A spring-loaded ball joint needs a ring that closes its socket and holds the outer bearing seat. Measure from the ball's centre, z toward the leg.

- The ring lies on a shim at z = 0. Behind it are twelve M12 threads on a 154 mm circle, each good for 35 kN.
- The seat is 128.11 mm across and is held by press fit. Its shoulder is at z = 27, and a 117 mm nose reaches z = 30.
- A wiper, 118 mm across and 2 mm thick, lies on the nose.
- Springs push the seat outward with 65 kN; the leg pulls with 54 kN more, or once with 340 kN in a runaway.
- The leg's neck, 64 mm across, starts at z = 50 and leans up to 25°.
- On some joints a disc of 172 mm follows, its underside at z = 65, leaning up to 21°. Nothing may touch it.
- Grease and dust are present.
- 144 a year.

The ring carries 119 kN in work, up to 405 kN in a runaway, and has little room, so I turn it from 42CrMo4 and plate it with nickel.

The leaning disc decides the outside. At 182 mm across and 33 mm thick, the ring's edge reaches 33 cos 21° + 90 sin 21° = 63 mm toward the disc, which leaves 2 mm. For the same reason the screw heads are sunk, in counterbores 20 mm wide and 13 mm deep. These leave walls of only 4 mm outside and 3 mm toward the seat. Twelve screws at 35 kN hold 420 kN.

Inside, a 128 mm bore grips the seat, and a shoulder at 27 mm takes its thrust on a band about 5 mm wide. A 118 mm recess holds the wiper under a lip. The mouth is 113 mm, so the neck clears it by 5.5 mm at 25°.

Small chamfers lead the seat into its bore.

CAD program (OpenSCAD, mm):

```openscad
// Retaining ring.

$fn = 96;

SOCKET_FACE = -1;
SEAT_D = 128;
OUTER_SEAT = [8, 29.5, 27, 30];
SHIM_T = 1;
RING_D = 182;
RING_FACE = 33;
RING_MOUTH_D = 113;
RING_SCREW_R = 77;
WIPER_D = 118;
WIPER_H = 2;
SCREWS = 12;
SCREW_PHASE = 15;
HEAD_SEAT_D = 20;
HEAD_SEAT = 13;
LEAD = 1;
eps = 0.5;

RING_BACK = SOCKET_FACE + SHIM_T;
RING_SHOULDER = OUTER_SEAT[2];
SEAT_HIGH = OUTER_SEAT[3];

// Half section (radius, z) of the turned ring.
RING_OUTSIDE = [
    [RING_D / 2 - LEAD / 2, RING_BACK],
    [RING_D / 2, RING_BACK + LEAD / 2],
    [RING_D / 2, RING_FACE - LEAD],
    [RING_D / 2 - LEAD, RING_FACE]
];
RING_INSIDE = [
    [RING_MOUTH_D / 2 + LEAD / 2, RING_FACE],
    [RING_MOUTH_D / 2, RING_FACE - LEAD / 2],
    [RING_MOUTH_D / 2, SEAT_HIGH + WIPER_H],
    [WIPER_D / 2, SEAT_HIGH + WIPER_H],
    [WIPER_D / 2, RING_SHOULDER],
    [SEAT_D / 2, RING_SHOULDER],
    [SEAT_D / 2, RING_BACK + LEAD / 2],
    [SEAT_D / 2 + LEAD / 2, RING_BACK]
];

module screw_circle(r, z) {
    for (k = [0 : SCREWS - 1])
        rotate([0, 0, SCREW_PHASE + k * 360 / SCREWS])
            translate([r, 0, z])
                children();
}

// A hole for a sunk M12 socket screw, down from its mouth at z = 0.
module counterbored(through) {
    translate([0, 0, -HEAD_SEAT])
        cylinder(d = HEAD_SEAT_D, h = HEAD_SEAT + eps);
    translate([0, 0, -through - 1])
        cylinder(d = 13, h = through + 1 + eps);
}

difference() {
    rotate_extrude($fn = 360)
        polygon(concat(RING_OUTSIDE, RING_INSIDE));
    screw_circle(RING_SCREW_R, RING_FACE)
        counterbored(RING_FACE - RING_BACK);
}
```
